Three wrist housings on a collaborative robot sense a nearby hand through copper foil under a stretched silicone skin. This part holds foil and skin in place: 6,000 a year, splashed and bumped.

Heights count from the housing's output face. The housing inside is at most 80 mm across, and a 78 mm neck leaves it sideways at 59 mm. A circuit board's top lies at 138.6 mm, with three M3 screws at 24 mm radius that clamp it; its sockets, about 22 mm out, must be reached from above. The skin outside measures 94 mm at the foot and 87 mm near the top, needs at least 1.5 mm of thickness, and its crown ends at 150 mm. Three foils, 128 mm high and narrowing from 44 mm at the foot to 41 mm at the top, go on the side away from the neck, with an earthed foil behind them. On one of the three wrists a 31 mm keypad comes up through the middle.

On a metal shell only a film of glue would part the foils from the metal, and so large a capacitance would drown the little that a hand adds. So this is a plastic shell: ABS, injection moulded, 1.6 mm thick. It drops over the housing from the top, and the side toward the neck is open from the foot to above the neck.

The outside tapers from 89.8 to 82.6 mm, about 1.4° a side, which lets so deep a shell leave its mould. At the housing's widest point 1.8 mm remains inside for the earthed foil. Half the circle is left for the three foils, each about 56° wide. They narrow with the shell: straight strips of 44 mm would overlap by 0.4 mm at the top.

Three bosses come down from the roof onto the board, with 2 mm of plastic under each screw head, so the same screws hold shell and board. Windows between them reach the sockets, and three slots let the foils' leads in. A hole of 31.4 mm passes the keypad, and the ring round it, 2.4 mm high, is gripped by the skin and keeps splash out. All three wrists use the same shell.

The model, in build123d:

```python
"""Skin carrier."""

import math
from build123d import *

M3_CLEAR = 3.4
BOARD_THICK = 1.6
BOARD_HOLE_R = 24
BOARD_ANGLES = [60, 180, 300]
WELL_D = 7.4
DRAFT = 1.5
SCREW_SEAT = 2  # plastic under a screw's head
CARRIER_D, CARRIER_TOP_D, CARRIER_FOOT, CARRIER_TOP, CARRIER_WALL = 89.8, 82.6, 0.6, 144.6, 1.6
CARRIER_EDGE = [(0.5, -1), (3, 88)]  # x and z along each edge of its open side
ROOF_RING_D = 34.6
ROOF_RING_HEIGHT = 2.4
ROOF_WINDOW_R, ROOF_WINDOW_ARC, ROOF_SLOT = (18.5, 31), 84, 2  # the sockets of the skin board are reached through the carrier's roof
ELECTRODE = (44, 128)
ELECTRODE_Z = 8
CHANNEL_ANGLES = [100, 206, 240, 335]
SKIN_BOARD_Z = 137
KEYPAD_D = 31


def sin(degrees):
    return math.sin(math.radians(degrees))


def cos(degrees):
    return math.cos(math.radians(degrees))


def tan(degrees):
    return math.tan(math.radians(degrees))


def polar(r, angle, z=0):
    return Vector(r * cos(angle), r * sin(angle), z)


def half_section(*run):
    """A sketch on XZ through (radius, z) corners; a list among them is a smooth curve, and a corner's third number rounds it."""
    edges, last = [], None
    parts = [[Vector(r, 0, z) for r, z, *_ in (item if isinstance(item, list) else [item])] for item in run]
    for points in parts + [parts[0][:1]]:
        if last is not None and (points[0] - last).length > 1e-6:
            edges.append(Edge.make_line(last, points[0]))
        if len(points) > 1:
            edges.append(Edge.make_spline(points))
        last = points[-1]
    face = Face(Wire(edges))
    for item, points in zip(run, parts):
        if isinstance(item, tuple) and len(item) == 3:
            face = face.fillet_2d(item[2], [face.vertices().sort_by_distance(points[0])[0]])
    return face


def on_circle(r, z, angles, turn=Rot()):
    return [Pos(polar(r, a, z)) * turn for a in angles]


def cone_at(places, d, z0, z1, mode):
    """Drafted holes or bosses, d across at z0 and growing toward z1."""
    grown = abs(z1 - z0) * tan(DRAFT)
    with Locations(*places):
        add(Solid.revolve(half_section((0, z0), (d / 2, z0), (d / 2 + grown, z1), (0, z1)), 360, Axis.Z), rotation=(0, 0, 50), mode=mode)


POSTS = on_circle(BOARD_HOLE_R, 0, BOARD_ANGLES)


def carrier_r(z, inset=0):
    return (CARRIER_D + (CARRIER_TOP_D - CARRIER_D) * z / CARRIER_TOP) / 2 - inset


def carrier_section(z0, inset=0, top=CARRIER_TOP):
    return half_section((0, z0), (carrier_r(z0, inset), z0), (carrier_r(top - 2, inset), top - 2), (carrier_r(top, inset) - 2 + inset / 2, top), (0, top))


def roof_ring(shrunk=0):
    """Stands round the keypad's hole, so that nothing runs in between skin and roof."""
    r, top = (ROOF_RING_D - shrunk) / 2, CARRIER_TOP + ROOF_RING_HEIGHT
    with BuildPart() as ring:
        revolve(half_section((0, CARRIER_TOP), (r, CARRIER_TOP), (r - ROOF_RING_HEIGHT * tan(DRAFT), top), (0, top)))
    return ring.part


def carrier_form():
    with BuildPart() as form:
        revolve(carrier_section(CARRIER_FOOT))
        add(roof_ring())
        cone_at(POSTS, WELL_D - 0.8, SKIN_BOARD_Z + BOARD_THICK + SCREW_SEAT, CARRIER_TOP + 1, Mode.SUBTRACT)
        cone_at(POSTS, M3_CLEAR, SKIN_BOARD_Z + BOARD_THICK, CARRIER_TOP, Mode.SUBTRACT)
        cone_at([Location()], KEYPAD_D + 0.4, CARRIER_TOP - CARRIER_WALL, CARRIER_TOP + ROOF_RING_HEIGHT + 1, Mode.SUBTRACT)
        # a window between each two screws, and a slot for each electrode's lead
        with BuildSketch(Plane.XY.offset(CARRIER_TOP - CARRIER_WALL)):
            middle, width = sum(ROOF_WINDOW_R) / 2, ROOF_WINDOW_R[1] - ROOF_WINDOW_R[0]
            arc = ROOF_WINDOW_ARC - math.degrees(width / middle)
            for a in BOARD_ANGLES:
                SlotArc(Edge.make_circle(middle, start_angle=a + 60 - arc / 2, end_angle=a + 60 + arc / 2), width)
        extrude(amount=CARRIER_WALL + 1, mode=Mode.SUBTRACT)
        with BuildSketch(Plane.XY.offset(ELECTRODE_Z + ELECTRODE[1] + 1)):
            with Locations(*[Rot(0, 0, a) * Pos(CARRIER_TOP_D / 2, 0) for a in CHANNEL_ANGLES[:3]]):
                Rectangle(5, ROOF_SLOT)
        extrude(amount=CARRIER_TOP - ELECTRODE_Z - ELECTRODE[1], taper=-DRAFT, mode=Mode.SUBTRACT)
    return form.part


def carrier_mouth():
    """The side of the carrier that is open for the neck and for the edge of a silicone collar round it."""
    with BuildPart() as mouth:
        with BuildSketch(Plane.XZ):
            Polygon(CARRIER_EDGE[0], (60, -1), (60, 118), (17, 106), (8, 99), CARRIER_EDGE[1], align=None)
        extrude(amount=60, both=True)
    return mouth.part


def carrier_room():
    with BuildPart() as room:
        revolve(carrier_section(-1, CARRIER_WALL, CARRIER_TOP - CARRIER_WALL))
        cone_at(POSTS, WELL_D + 2.2, SKIN_BOARD_Z + BOARD_THICK, CARRIER_TOP, Mode.SUBTRACT)
    return room.part


with BuildPart() as piece:
    add(carrier_form())
    add([carrier_room(), carrier_mouth()], mode=Mode.SUBTRACT)

result = piece.part
```
